A duct-cleaning robot keeps its motors and electronics in an open-topped aluminium body closed by a screwed lid. This part seals the joint.

- Body opening: 92 x 192 mm, corner radius 6.5 mm.
- Round it runs a flat shelf, out to a wall at 100 x 200 mm, corner radius 10.5 mm.
- A flat pad under the lid stops 1.6 mm above the shelf when the lid is down.
- Six M3 screws outside the shelf draw the lid down; no screw passes the joint.
- Dry duct dust, IP54; the lid is opened for service.
- Leads and a plug pass through the opening, which must stay clear.
- 60 a year, with no money for a mould.

The lid stops on metal, so the gap is fixed at 1.6 mm and the gasket's thickness alone sets the squeeze. A 2 mm sheet is pressed by 0.4 mm, or 20%. Soft EPDM, about 40 Shore A, takes that without much screw force and recovers when the lid comes off.

The inner edge follows the opening, 92 x 192 mm, so nothing hangs in the way of the leads. The outer edge is 99.7 x 199.7 mm, which leaves 0.15 mm to the shelf's wall all round. The ring can be laid in by hand and still can't wander. That gives a band 3.85 mm wide, nearly the whole shelf.

It is laser-cut from sheet: a plain flat outline needs no tool, and 60 a year would never repay one.

CAD program (FreeCAD, mm):

```python
"""Lid gasket."""

import FreeCAD as App
import Part
from FreeCAD import Vector

BAY_W = 92
BAY_L = 192
BAY_R = 6.5
GASKET_T = 2
PAD_PLAY = 0.15
LID_GASKET_W = 4


def frame(w, h, r, grow=0):
    """A centred rectangle with round corners, grown all round, as a plate of the gasket's thickness."""
    x, y = w / 2 + grow, h / 2 + grow
    plate = Part.makeBox(2 * x, 2 * y, GASKET_T, Vector(-x, -y, 0))
    corners = [e for e in plate.Edges if e.BoundBox.ZLength > GASKET_T / 2]
    return plate.makeFillet(r + grow, corners)


LID_PAD = frame(BAY_W, BAY_L, BAY_R, LID_GASKET_W - PAD_PLAY)

gasket = LID_PAD.cut(frame(BAY_W, BAY_L, BAY_R))

result = gasket
Part.show(result)
```
